The closed side of a delivery van's cargo box needs uprights between its corner posts.

Below is the flat top of an aluminium floor rail, 40 mm wide. Exactly 1,025 mm higher is the flat underside of a roof rail, 60 mm wide. The outer faces of both rails lie in one plane. A 2 mm aluminium wall sheet is bonded to the uprights on that plane, so they must be flush with it. The uprights stand 810 mm apart, and may reach in no more than 45 mm from the outer face, to save cargo room.

In the sharpest corner the van can take, the parcels lean on the wall with 4.7 kN, of which one upright gets about 1.2 kN, spread over its height. The box frame is welded and painted. With three a van we need 6,000 a year.

Both rails are aluminium and the frame is welded, so the post is a plain length of 6063-T6 box section, sawn square to 1,025 mm.

Its depth follows the floor rail: 40 mm, so outer and inner faces are flush with the rail's. Along the van it is 70 mm wide, which gives the wall sheet a broad strip to be bonded to. The wall is 3 mm thick.

Leaning parcels bend it as a beam held at both ends: 1,200 N x 1,025 mm / 8 is 154 Nm. The section modulus is about 8,200 mm³, so the stress is 19 MPa. That leaves plenty for the softened metal beside the welds. There are no holes, because the sheet is glued, and the outer face stays flat for the adhesive. It is painted with the frame.

The model, in FreeCAD:

```python
"""Wall post."""

import FreeCAD as App
import Part
from FreeCAD import Vector

POST_D = 40
POST_W = 70
SILL_Z = 695
LINTEL_Z = 1720
DOOR_H = LINTEL_Z - SILL_Z


def box_tube(width, height, wall, length):
    """A length of box section along x, about its middle."""
    outer = Part.makeBox(length, width, height, Vector(-length / 2, -width / 2, -height / 2))
    inner = Part.makeBox(length + 2, width - 2 * wall, height - 2 * wall,
                         Vector(-length / 2 - 1, -width / 2 + wall, -height / 2 + wall))
    return outer.cut(inner)


POST_L = DOOR_H
POST = (POST_W, POST_D, 3)

# Along x, upward; z is outward.
result = box_tube(*POST, POST_L)
Part.show(result)
```
